- A U-bracket straddles a robot joint. This part supports its undriven arm, and turns freely with it.
- Datum: the case's flat rear face on the turning axis, outward positive, in mm.
- It runs on a fixed acetal journal, 8.0 across and chamfered 0.3 at its case end, from 0.1 to 3.6. There a fixed flange, 10.6 across, keeps it from coming off.
- The bracket arm lies against it at 3.5, with a 12 mm hole round the flange. It is held by 2 mm thread-forming screws in twelve 1.6 holes on an 18.2 circle, in four groups of three, 20 degrees apart.
- Load: up to 50 N sideways, no torque. It swings slowly through 300 degrees.
- Floor dust, and no oiling by the owner.
- Yearly need: 10,000.

With no torque to pass, this is a plain bearing with a bolting face. Moulded PA6-GF30 gives the arm a stiff seat and runs dry on the acetal journal.

The bore is 8.1, so it has 0.1 of running play. A disc 2.2 thick would sit on little of the journal and tip under the bracket, so an 11 mm hub extends it toward the case to 3.4 in all. After the lead-ins 2.8 mm bears, at about 50 / (8 × 2.8) = 2.2 MPa.

Between the case and the flange there is 3.6 mm, which leaves 0.2 of end float. The hub's end is the only face that can touch the case; the disc itself stays at least 1.2 clear.

The disc is 24 across, with about 2 mm of material outside the screw holes. The mould parts at the outer face, so the face that meets the bracket is flat and the hub draws freely.

The part in build123d (millimetres):

```python
"""Idler disc. Its outer face lies on z = 0, and the hub points to +Z."""

import math
from build123d import *

DRAFT = 1
ROOT_R = 0.4
DISC_D = 24
DISC_T = 2.2
DISC_HOLE, DISC_PCD, DISC_HOLE_STEP = 1.6, 18.2, 20
IDLER_GAP, IDLER_EDGE = 1.3, 0.7
IDLER_HUB_D = 11
IDLER_FLOAT = 0.1
BUSH_D = 8
BUSH_PLAY = 0.1


def prism(sketch, start, end, draft=0, mode=Mode.ADD):
    """Extrudes a sketch from one depth to another, narrowing by the draft."""
    root = Plane(origin=(0, 0, start), z_dir=(0, 0, end - start))
    for face in sketch.faces():
        solid = Solid.extrude(Pos(0, 0, start) * face, (0, 0, end - start))
        sides = [f for f in solid.faces() if f.bounding_box().size.Z > 1e-3]
        add(solid.draft(sides, root, draft) if draft else solid, mode=mode)


def circles(d, places=((0, 0),)):
    with BuildSketch() as sketch:
        with Locations(*places):
            Circle(d / 2)
    return sketch.sketch


def turned(points):
    """A solid of revolution about Z through (diameter, z) points."""
    with BuildPart() as part:
        with BuildSketch(Plane.XZ):
            Polygon(*[(d / 2, z) for d, z in points], align=None)
        revolve(axis=Axis.Z)
    return part.part


def lead_in(d, z, way, places=((0, 0),), size=0.3):
    """The chamfers at the mouths of holes that run from depth z in the direction way."""
    cone = turned([(0, z), (d + 2 * size, z), (d, z + way * size), (0, z + way * size)])
    return [Pos(place) * cone for place in places]


def edges_at(part, z):
    return part.edges().filter_by(lambda e: abs(e.bounding_box().min.Z - z) + abs(e.bounding_box().max.Z - z) < 1e-3)


def polar(r, angle):
    return r * math.cos(math.radians(angle)), r * math.sin(math.radians(angle))


DISC_HOLES = [polar(DISC_PCD / 2, 90 * group + k * DISC_HOLE_STEP) for group in range(4) for k in (-1, 0, 1)]

top = DISC_T + IDLER_GAP - IDLER_FLOAT
with BuildPart() as idler:
    prism(circles(DISC_D), 0, DISC_T, DRAFT)
    fillet(edges_at(idler, DISC_T), IDLER_EDGE)
    prism(circles(IDLER_HUB_D), DISC_T, top, DRAFT)
    fillet(edges_at(idler, DISC_T).sort_by(SortBy.LENGTH)[0], ROOT_R)
    prism(circles(DISC_HOLE, DISC_HOLES), 0, DISC_T, mode=Mode.SUBTRACT)
    prism(circles(BUSH_D + BUSH_PLAY), 0, top, mode=Mode.SUBTRACT)
    add(lead_in(BUSH_D + BUSH_PLAY, 0, 1), mode=Mode.SUBTRACT)

result = idler.part
```
